Each rubber track of a crawler tractor is driven through holes along its middle, 22 mm across and 38 mm long at 75 mm pitch, by a toothed wheel on a reducer's hub. The belt wraps it at an inner radius of 180 mm, with its steel cords 11 mm further out; the hub offers a 200 mm pilot, eight M12 threads at 118 mm radius, and a face 7.5 mm inboard of the belt's middle. Peak torque is 3 kNm in either direction, with grit and mud always in the mesh and a belt that wanders sideways; the yearly need is 100.

The pitch counts at the cords, on a radius of 191 mm. 2π × 191 / 75 gives sixteen teeth.

A plate 15 mm thick on the hub's face stands exactly in the belt's middle, with 3.5 mm free on each side in the hole. The tips are chamfered by 3 mm, so a tooth still finds its hole with the belt 6.5 mm off centre. The teeth taper from 30 mm at the root to 14 at the tip, to enter and leave without catching. Round the sprocket the belt's inner face shortens, and the hole there with it, to 38 × 180 / 191 = 35.8 mm. A root as wide as the flat belt's hole, 38 mm, would with its radii be 37.9 mm wide at that radius, and jam by 2 mm. The 30 mm root is 30.1 mm wide there, which leaves 2.8 mm at each end of the hole for grit.

Peak pull is 3,000 / 0.191 = 15.7 kN. If one tooth took it all at its tip, 26 mm out, its root would see 15,700 × 26 / (15 × 30² / 6) = 181 MPa, which C45 bears easily. So wear decides the material: C45, cut by laser and induction-hardened. The bore is machined before hardening, and has 0.3 mm of play on the pilot for what the heat moves. Four 9 mm holes hold the blank on the mill.

CAD program (build123d, mm):

```python
"""Sprocket."""

import math
from build123d import *

SPROCKET_R = 180
TEETH, TOOTH_H, SPROCKET_T, TIP_CHAMFER = 16, 24, 15, 3  # the tips find their holes with the belt 6.5 off centre
PILOT = 200
DRIVE_BOLT_R = 118
HUB_PLAY = 0.3


def outline(corners, radius=0):
    """A face through corners (u, v) or (u, v, its own radius), looking along +z."""
    if sum(a[0] * b[1] - a[1] * b[0] for a, b in zip(corners, corners[1:] + corners[:1])) < 0:
        corners = corners[::-1]
    turns = []
    for a, b, c in zip(corners[-1:] + corners[:-1], corners, corners[1:] + corners[:1]):
        p, r = Vector(b[:2]), b[2] if len(b) > 2 else radius
        u, v = (Vector(a[:2]) - p).normalized(), (Vector(c[:2]) - p).normalized()
        half = math.radians(u.get_angle(v)) / 2
        turns.append([p + u * (r / math.tan(half)), p + (u + v).normalized() * (r / math.sin(half) - r), p + v * (r / math.tan(half))] if r else [p])
    return Face(Wire([e for p, q in zip(turns, turns[1:] + turns[:1]) for e in ([Edge.make_three_point_arc(*p)] if len(p) > 1 else []) + [Edge.make_line(p[-1], q[0])]]))


def ring_of(count, radius, start=0.0):
    return [(radius * math.cos(a), radius * math.sin(a)) for a in (math.radians(start + 360 * k / count) for k in range(count))]


def plate(face, t, holes=()):
    """A flat piece on z = 0, with holes (u, v, diameter)."""
    with BuildPart() as flat:
        with BuildSketch():
            add(face)
            for u, v, d in holes:
                with Locations((u, v)):
                    Circle(d / 2, mode=Mode.SUBTRACT)
        extrude(amount=t, dir=(0, 0, 1))
    return flat.part


CLAMP_D = 9  # holes by which a plate is screwed down on the mill


def sized(points, d):
    return [(u, v, d) for u, v in points]


def turned(profile):
    """A round piece about z from corners (radius, z) or (radius, z, corner radius)."""
    with BuildPart() as piece:
        with BuildSketch(Plane.XZ):
            add(outline(profile))
        revolve(axis=Axis.Z)
    return piece.part


CLEAR = {3: 3.2, 4: 4.5, 5: 5.5, 6: 6.6, 8: 9, 10: 11, 12: 13.5, 16: 17.5, 20: 22}
SPROCKET_BOLTS = ring_of(8, DRIVE_BOLT_R)
SPROCKET_CLAMPS, TIP_R = ring_of(4, 152), SPROCKET_R + TOOTH_H


def sprocket_blank():
    flanks = [(SPROCKET_R - 2, -15, 6), (TIP_R, -7, 4), (TIP_R, 7, 4), (SPROCKET_R - 2, 15, 6)]  # the belt's holes shorten to 35.8 at its inner face as it bends
    teeth = outline([(u * c - v * s, u * s + v * c, r) for c, s in ring_of(TEETH, 1) for u, v, r in flanks])
    return plate(teeth, SPROCKET_T, [(0, 0, PILOT + HUB_PLAY), *sized(SPROCKET_BOLTS, CLEAR[12]), *sized(SPROCKET_CLAMPS, CLAMP_D)])


flat = TIP_R - TIP_CHAMFER
with BuildPart() as sprocket:
    add(sprocket_blank())
    add(turned([(0, 0), (flat, 0), (flat + SPROCKET_T / 2, SPROCKET_T / 2), (flat, SPROCKET_T), (0, SPROCKET_T)]), mode=Mode.INTERSECT)

result = sprocket.part
```
